As a valve is lowered onto its base, two pins must find their sockets unaided and carry 24 V through the aluminium valve body without touching it. All heights are from the joint between valve and base: the pins, 1 mm thick and 9.6 mm apart, run from -11.5 to 33.5 mm, where a circuit board at 30.4 to 32 mm holds them, and the sockets' mouths are at -7.4 mm. The base offers a round-ended window 4 mm wide and 5 mm deep on the same 9.6 mm centres, and the valve body a matching pocket 3 mm deep, from which two 3.3 mm holes lead up through metal to 24 mm; with one plug in each valve, 50,000 are needed a year.

Pins 45 mm long and 1 mm thick would bend or miss if they had to find the sockets themselves. A nose therefore guides them. It reaches down 7 mm and enters the window 2.9 mm before the pins meet the sockets, yet stops 0.4 mm above these when seated. It is 3.6 mm wide in the 4 mm window, and its end is chamfered by 0.5 mm to find the way.

Above the joint, a 3 mm high head fills the depth of the valve body's pocket. It passes the push of the sockets to the metal, which spares the solder joints on the board.

Two sleeves, 3 mm thick at the foot, insulate the pins over the full 24 mm of metal.

The body is moulded round both pins, which fixes their spacing and saves pressing them in. Glass-filled PBT insulates and stands the heat of soldering nearby. The mould parts at the joint plane, where the plug is widest, and everything tapers away from there.

The part in CadQuery (millimetres):

```python
"""Plug body."""

import cadquery as cq

DRAFT = 0.5
PLUG_PITCH = 9.6
PLUG_LEAD_IN = 0.5
BAY_RIB = 24
PIN_D = 1
PLUG_PINS = (-PLUG_PITCH / 2, PLUG_PITCH / 2)
PLUG_W = 3.6
PLUG_NOSE = 7
PLUG_HEAD = 3
PLUG_SLEEVE_D = 3


def plug_outline(width):
    return cq.Workplane("XY").slot2D(PLUG_PITCH + width, width, 90)


pins = [(0, y) for y in PLUG_PINS]

# nose that finds the base's window before the pins meet their sockets
nose = (
    plug_outline(PLUG_W)
    .extrude(-PLUG_NOSE, taper=1.5)
    .faces("<Z")
    .edges()
    .chamfer(PLUG_LEAD_IN)
)
head = plug_outline(PLUG_W).extrude(PLUG_HEAD, taper=1.5)

# sleeves that insulate the pins through the body
sleeves = (
    cq.Workplane("XY")
    .pushPoints(pins)
    .circle(PLUG_SLEEVE_D / 2)
    .extrude(BAY_RIB, taper=DRAFT)
)
holes = (
    cq.Workplane("XY", origin=(0, 0, -PLUG_NOSE))
    .pushPoints(pins)
    .circle(PIN_D / 2)
    .extrude(PLUG_NOSE + BAY_RIB)
)

result = nose.union(head).union(sleeves).cut(holes)
```
